This plate is the underside of a small drone's hub. Three arms lie on it, each with a 16 mm wide leg bracket below. A top plate lies on the arms, whose screws pass through both plates into threads in the brackets. From the hub centre (x right, y rearward), the front arms start at (0, -13) and point 25° forward of the cross axis; the rear arm starts at (0, 1) and points straight back. Each is 9 mm wide and 9.5 mm deep, with M3 screws 25 and 60 mm along it. Its inner end is round, 4.6 mm in radius about the first screw, and flares to 11.9 mm wide. A rotor pair lifts each arm with 12 N at 145 mm.

Below hang speed controllers on M3 screws, 20 x 20 mm about (0, -3), and a battery holder on M3 screws at (±12.5, -33) and (±14, 30). A hoop's 8 mm wide hooks reach in from x = ±37 to ±30 at y = -1, 0.5 mm above the plate, and push fore and aft. Signal leads pass at y = -29.5, and accessories need two M3 threads 44 mm apart in front. We need 30 a year.

Each arm levers on its two screws, so its inner end presses down with 12 x 85 / 35 = 29 N. A 4 mm PETG plate takes that, with a tongue under each arm for the outer screw. It prints on its flat underside, with everything else standing upward, so it needs no support.

Ribs 2.5 mm high flank each arm's flared end with 0.15 mm clearance, and a short wall stops it where its screw holes line up. A new arm therefore finds its place without measuring. Pairs of 4 mm thick lugs flank the hoop's hooks and take the fore-and-aft push.

The speed controllers and battery holder need firm threads in a thin plate, so those eight holes are 4 mm bores for brass inserts. The front wall is as high as the arms, 9.5 mm, and thickens from 2.5 to 5.5 mm round the two accessory inserts. A 16 x 8 mm slot passes the signal leads.

The part in build123d (millimetres):

```python
"""Lower plate."""

import math
from build123d import *

SIDES = (1, -1)
M3_CLEAR = 3.4
INSERT_D = 4.0
LEAD_IN = 0.4
SLIP = 0.15  # gap on each side of an arm's flared end and of a hoop's hook
SWEEP = 25
FRONT_ROOT_Y, REAR_ROOT_Y = -13.0, 1.0
INNER_BOLT_R = 25.0
OUTER_BOLT_R = 60.0
STRUT_WIDTH = 9.0
STRUT_DEPTH = 9.5
FOOT_RADIUS, FOOT_FLANK, FOOT_FLARE = 4.6, 7.0, 12
HEEL = (-FOOT_RADIUS * math.sin(math.radians(FOOT_FLARE)), FOOT_RADIUS * math.cos(math.radians(FOOT_FLARE)))
BARB = (HEEL[0] + FOOT_FLANK * math.cos(math.radians(FOOT_FLARE)), HEEL[1] + FOOT_FLANK * math.sin(math.radians(FOOT_FLARE)))
PLATE = 4.0
HUB_FRONT, HUB_WAIST, HUB_SHOULDER_Y, HUB_NECK_Y = -38.0, 37.0, 6.0, 45.0
LOWER_TIP_R, LOWER_TIP_HALF = 64.0, 8.0
RIB_FROM, RIB_TO, RIB_WIDTH, RIB_HEIGHT = 26.0, 52.0, 1.6, 2.5
WALL_HALF, WALL_THICK, WALL_INSERT_X, WALL_BOSS = 31.0, 2.5, 22.0, 5.5
FRONT_TAB = (13.0, 2.0)
SLOT_Y, SLOT_SIZE = -29.5, (16.0, 8.0)  # way for the signal leads
HOOP_Y = -1.0
HOOP_THICK = 8.0
LUG_X, LUG_LENGTH, LUG_THICK = 28.0, 6.0, 4.0
HOLDER_SCREWS = [(s * x, y) for x, y in ((12.5, -33.0), (14.0, 30.0)) for s in SIDES]
ESC_Y = -3.0
ESC_HOLES = 20.0
ARMS = {"left": Pos(0, FRONT_ROOT_Y) * Rot(0, 0, 180 + SWEEP), "right": Pos(0, FRONT_ROOT_Y) * Rot(0, 0, -SWEEP), "rear": Pos(0, REAR_ROOT_Y) * Rot(0, 0, 90)}
FLIP = Rot(180, 0, 0)
ARM_BOLTS = [arm * Pos(r, 0) for arm in ARMS.values() for r in (INNER_BOLT_R, OUTER_BOLT_R)]
ESC_SCREWS = [(i * ESC_HOLES / 2, ESC_Y + j * ESC_HOLES / 2) for i in SIDES for j in SIDES]


def sin(degrees):
    return math.sin(math.radians(degrees))


def cos(degrees):
    return math.cos(math.radians(degrees))


def spot(place, *point):
    """Where a point of a placed piece lies."""
    return (place * Pos(*point)).position


def outline(corners):
    """A polygon through (x, y) or (x, y, corner radius), anticlockwise."""
    with BuildSketch() as sketch:
        Polygon(*[c[:2] for c in corners], align=None)
        for x, y, *radius in corners:
            if radius:
                fillet(sketch.vertices().sort_by_distance((x, y, 0))[0], radius[0])
    return sketch.sketch


def both_sides(half):
    """The corners of a right half, followed by their mirror images."""
    return half + [(-x, *rest) for x, *rest in reversed(half) if x]


def hub_outline(tip_r, tip_half, waist_radius):
    """The three-pointed plan of a hub plate."""
    def flank(r, side):
        return tuple(spot(ARMS["right"], r, side * tip_half))[:2]
    front_r = (FRONT_ROOT_Y - HUB_FRONT - tip_half * cos(SWEEP)) / sin(SWEEP)
    waist_r = (HUB_WAIST - tip_half * sin(SWEEP)) / cos(SWEEP)
    return outline(both_sides([(*flank(front_r, -1), 55), (*flank(tip_r, -1), 3), (*flank(tip_r, 1), 3), (*flank(waist_r, 1), waist_radius),
                               (HUB_WAIST, HUB_SHOULDER_Y, 4), (tip_half, HUB_NECK_Y, 40), (tip_half, REAR_ROOT_Y + tip_r, 3)]))


rib_y, lug_y = BARB[1] + SLIP, HOOP_THICK / 2 + SLIP
with BuildPart() as plate:
    extrude(hub_outline(LOWER_TIP_R, LOWER_TIP_HALF, 25), PLATE)
    chamfer(plate.edges().group_by(Axis.Z)[0], LEAD_IN)
    with Locations((0, HUB_FRONT + LEAD_IN)):
        Box(FRONT_TAB[0], FRONT_TAB[1] + LEAD_IN, PLATE, align=(Align.CENTER, Align.MAX, Align.MIN))
    # ribs guide each arm's flared end in to a stop
    rib = [(rib_y, 0), (rib_y + RIB_WIDTH, 0), (rib_y + RIB_WIDTH, RIB_HEIGHT), (rib_y + 0.6, RIB_HEIGHT), (rib_y, RIB_HEIGHT - 0.6)]
    for arm in ARMS.values():
        for turn in (Pos(RIB_FROM, 0, PLATE), Pos(RIB_TO, 0, PLATE) * Rot(0, 0, 180)):
            extrude(arm * turn * (Plane.YZ * outline(rib)), RIB_TO - RIB_FROM)
        with Locations(arm * Pos(INNER_BOLT_R - FOOT_RADIUS - SLIP, 0, PLATE)):
            Box(RIB_WIDTH, STRUT_WIDTH / 2, RIB_HEIGHT, align=(Align.MAX, Align.CENTER, Align.MIN))
    # two lugs flank each of the hoop's hooks and take its fore-and-aft load; unscrewed, the hooks spring out sideways between them
    for turn in (0, 180):
        for x in (LUG_X, -LUG_X - LUG_LENGTH):
            lug = [(lug_y, 0), (lug_y + LUG_THICK, 0), (lug_y + LUG_THICK, RIB_HEIGHT), (lug_y + LEAD_IN, RIB_HEIGHT), (lug_y, RIB_HEIGHT - LEAD_IN)]
            extrude(Pos(0, HOOP_Y, PLATE) * Rot(0, 0, turn) * (Plane.YZ.offset(x) * outline(lug)), LUG_LENGTH)
    # front wall with two inserts for accessories
    with BuildSketch(Plane.XY.offset(PLATE)):
        with Locations((0, HUB_FRONT)):
            RectangleRounded(2 * WALL_HALF, WALL_THICK, 1, align=(Align.CENTER, Align.MIN))
            with GridLocations(2 * WALL_INSERT_X, 0, 2, 1):
                Rectangle(2 * INSERT_D, WALL_BOSS, align=(Align.CENTER, Align.MIN))
    extrude(amount=STRUT_DEPTH)
    with BuildSketch(Plane.XZ.offset(-HUB_FRONT)):
        with Locations(*[(s * WALL_INSERT_X, PLATE + STRUT_DEPTH / 2) for s in SIDES]):
            Circle(INSERT_D / 2)
    extrude(amount=-WALL_BOSS, mode=Mode.SUBTRACT)
    with Locations(*[Pos(0, 0, PLATE) * bolt for bolt in ARM_BOLTS]):
        CounterSinkHole(M3_CLEAR / 2, M3_CLEAR / 2 + 0.3, PLATE, 90)
    with Locations(*[Pos(x, y) * FLIP for x, y in HOLDER_SCREWS + ESC_SCREWS]):
        CounterSinkHole(INSERT_D / 2, INSERT_D / 2 + 0.3, PLATE, 90)
    with BuildSketch():
        with Locations((0, SLOT_Y)):
            RectangleRounded(*SLOT_SIZE, 3)
    extrude(amount=PLATE, mode=Mode.SUBTRACT)

result = plate.part
```
